Design the lower half of a sensor box that stands on a motor. z is height above the motor's side, x runs rearward from the middle of its mounting.

- Below: an insulating plate, top at z = 2.7, 20.2 x 34.2 across, with M4 screws at y = ±9.3 and an 11 mm cable sleeve between. The joint gets a rubber ring 1.7 wide and 1.5 thick, on a rectangle of 15.5 x 29.5.
- Above: a cap from x = -15.5 to 64, 36 wide but tapering forward of x = -6 to a nose 32 wide, on a foam strip 3.1 wide round the rim, between z = 18 and 20.
- Inside: a circuit board 1.6 thick, underside at z = 30. It has 3.2 holes at x = 10.5 and 43 on the middle line, and 2.2 holes at y = -5.2 beside them. M3 standoffs with 8 mm threads clamp it.

The base must screen the board and conduct to earth. Splashes, 10,000 a year.

Screening and earthing ask for metal, and the posts, tray and foot in one piece ask for casting. The base is die-cast in A380, then drilled and tapped, its lever slots are milled, and it is painted; the seats of its M4 screws are spot-faced last.

A foot matching the insulating plate lifts the tray to z = 13.5, so the box overhangs the motor without touching it. A groove 1.2 deep and 2.7 wide in its underside squeezes the rubber ring by 0.3 and leaves it room to spread. The M4 screws sit on the tray's floor at 16.5, inside the seal. They are the base's only metal path to earth past the insulating plate, and on paint their heads would break it. So both holes have a spot face 8 across, cut after painting until the floor's metal is bare. It also takes 0.4 off the wall's foot and 0.1 off its top: the uncut wall would clear the heads by only 0.09, where the holes let them shift by 0.25, and now they have 0.5.

The rim at z = 18 carries the foam. A tongue 1.6 thick and 4.5 high stands just inside it, which locates the strip.

Two posts, 6.5 across at the top, rise to z = 30. Their M3 threads are 8 deep, and the standoffs engage 6.4 below the board. A 2 mm peg beside each post locates the board while it is clamped; a web joins peg and post. The foot also has two lever slots.

CAD program (CadQuery, mm):

```python
"""Module base. Die-cast tray on a foot, with two posts and two pegs for the board."""

from math import radians, tan
import cadquery as cq

SHORT_DRAFT = 1.5
TAP_DRILL = {3: 2.5, 4: 3.3, 5: 4.2, 6: 5, 8: 6.8}
CLEAR = {3: 3.4, 4: 4.5, 5: 5.5, 6: 6.6}  # ISO 273, medium
POST_TAP = (3, 8, 10)
PAD_CUT = 0.8
GASKET_SEAT = 1.2
MODULE_W = 36
MODULE_NOSE_W = 32
MODULE_FRONT = -15.5
MODULE_CREASE = -6
MODULE_TAIL = 64
FOOT_L = 20
FOOT_W = 34
FOOT_H = 13.5
BASE_TOP = 18
FOAM_W = 3.1
BREAK_T = 3.5  # a plastic plate under the foot keeps the module near 72 C on a housing at 105 C
FOOT_AT = BREAK_T - PAD_CUT
FOOT_SEAL = (15.5, 29.5)
FOOT_GROOVE_W = 2.7
FOOT_SLOT_AT, FOOT_SLOT_W, FOOT_SLOT_DEPTH, FOOT_SLOT_CUTTER = 10, 3, 2, 20
TRAY_FLOOR = 16.5
TONGUE_W = 1.6
TONGUE_H = 4.5
FOOT_SCREW_Y = 9.3
FOOT_SCREW_SEAT = 8  # spot face, cut after painting: the screws earth the base
CABLE_HOLE = 11
POSTS, POST, POST_TOP, BOARD_PEG_Y, BOARD_PEG, BOARD_PEG_SEAT = (10.5, 43), 6.5, 30, -5.2, 2, 3.4
BOARD_T = 1.6
FOOT_SCREWS = [(0, FOOT_SCREW_Y), (0, -FOOT_SCREW_Y)]


def at(z):
    return cq.Workplane("XY", origin=(0, 0, z))


def drafted(outline, z0, z1, angle):
    """The outline at z0, drawn to z1 and narrowing by the draft angle."""
    return at(z0).placeSketch(outline).extrude(z1 - z0, taper=angle)


def slope(length, angle):
    return length * tan(radians(angle))


def tapped_hole(thread, length, depth):
    """Down from z = 0, with the drill's point."""
    r = TAP_DRILL[thread] / 2
    return (
        cq.Workplane("XZ")
        .polyline([(0, 0), (thread / 2, 0), (thread / 2, -length), (r, -length), (r, -depth), (0, -depth - slope(r, 31))])
        .close()
        .revolve(360, (0, 0), (0, 1))
    )


def module_outline(inset=0):
    half = [
        (MODULE_FRONT + inset, MODULE_NOSE_W / 2 - inset + 0.2 * inset),
        (MODULE_CREASE, MODULE_W / 2 - inset),
        (MODULE_TAIL - inset, MODULE_W / 2 - inset),
    ]
    corners = [(x, -y) for x, y in half] + half[::-1]
    return (
        cq.Sketch()
        .polygon(corners + corners[:1])
        .vertices("<X")
        .fillet(max(3 - inset, 1.5))
        .reset()
        .vertices(">X")
        .fillet(max(2 - inset, 1.5))
        .reset()
    )


def rounded_rect(length, width, r):
    return cq.Sketch().rect(length, width).vertices().fillet(r).reset()


def foot_seal_outline(beside):
    """The outline that runs so far outside the middle of the foot's seal."""
    return rounded_rect(FOOT_SEAL[0] + 2 * beside, FOOT_SEAL[1] + 2 * beside, 2.5 + beside)


def foot_groove(z):
    """The room for a foot gasket, in an underside at z."""
    return drafted(foot_seal_outline(FOOT_GROOVE_W / 2), z, z + GASKET_SEAT, 3).cut(
        drafted(foot_seal_outline(-FOOT_GROOVE_W / 2), z + GASKET_SEAT, z, 3)
    )


spread = 2 * slope(POST_TOP - TRAY_FLOOR, 2.5)
post_places = [(x, 0) for x in POSTS]

base = (
    drafted(module_outline(), BASE_TOP, FOOT_H, SHORT_DRAFT)
    .union(drafted(rounded_rect(FOOT_L + 0.8, FOOT_W + 0.8, 2.4), FOOT_H, FOOT_AT, SHORT_DRAFT))
    .cut(foot_groove(FOOT_AT))
    .union(drafted(module_outline(FOAM_W + 0.1), BASE_TOP, BASE_TOP + TONGUE_H, 3))
    .cut(drafted(module_outline(FOAM_W + 0.1 + TONGUE_W), BASE_TOP + TONGUE_H, TRAY_FLOOR, 3))
)

posts = at(TRAY_FLOOR).pushPoints(post_places).circle((POST + spread) / 2).extrude(POST_TOP - TRAY_FLOOR, taper=2.5)
web_w = BOARD_PEG_SEAT + spread
webs = (  # from each post to its peg
    at(TRAY_FLOOR)
    .pushPoints([(x, BOARD_PEG_Y / 2) for x in POSTS])
    .slot2D(web_w - BOARD_PEG_Y, web_w, 90)
    .extrude(POST_TOP - TRAY_FLOOR, taper=2.5)
)
pegs = at(POST_TOP).pushPoints([(x, BOARD_PEG_Y) for x in POSTS]).circle(BOARD_PEG / 2).extrude(BOARD_T + 1, taper=5)
base = base.union(posts).union(webs).union(pegs)

for x, y in post_places:
    base = base.cut(tapped_hole(*POST_TAP).translate((x, y, POST_TOP)))

cable_hole = at(FOOT_AT).circle(CABLE_HOLE / 2).extrude(TRAY_FLOOR - FOOT_AT)
screw_holes = at(FOOT_AT).pushPoints(FOOT_SCREWS).circle(CLEAR[4] / 2).extrude(TRAY_FLOOR - FOOT_AT)
lever_slots = (  # lever slots in the foot
    at(FOOT_SLOT_AT)
    .rarray(1, FOOT_W + FOOT_SLOT_CUTTER - 2 * FOOT_SLOT_DEPTH, 1, 2)
    .circle(FOOT_SLOT_CUTTER / 2)
    .extrude(FOOT_SLOT_W)
)
# bare seats for the foot's screws; the cutter also shaves the tray's wall
screw_seats = at(TRAY_FLOOR).pushPoints(FOOT_SCREWS).circle(FOOT_SCREW_SEAT / 2).extrude(POST_TOP - TRAY_FLOOR)

result = base.cut(cable_hole).cut(screw_holes).cut(lever_slots).cut(screw_seats)
```
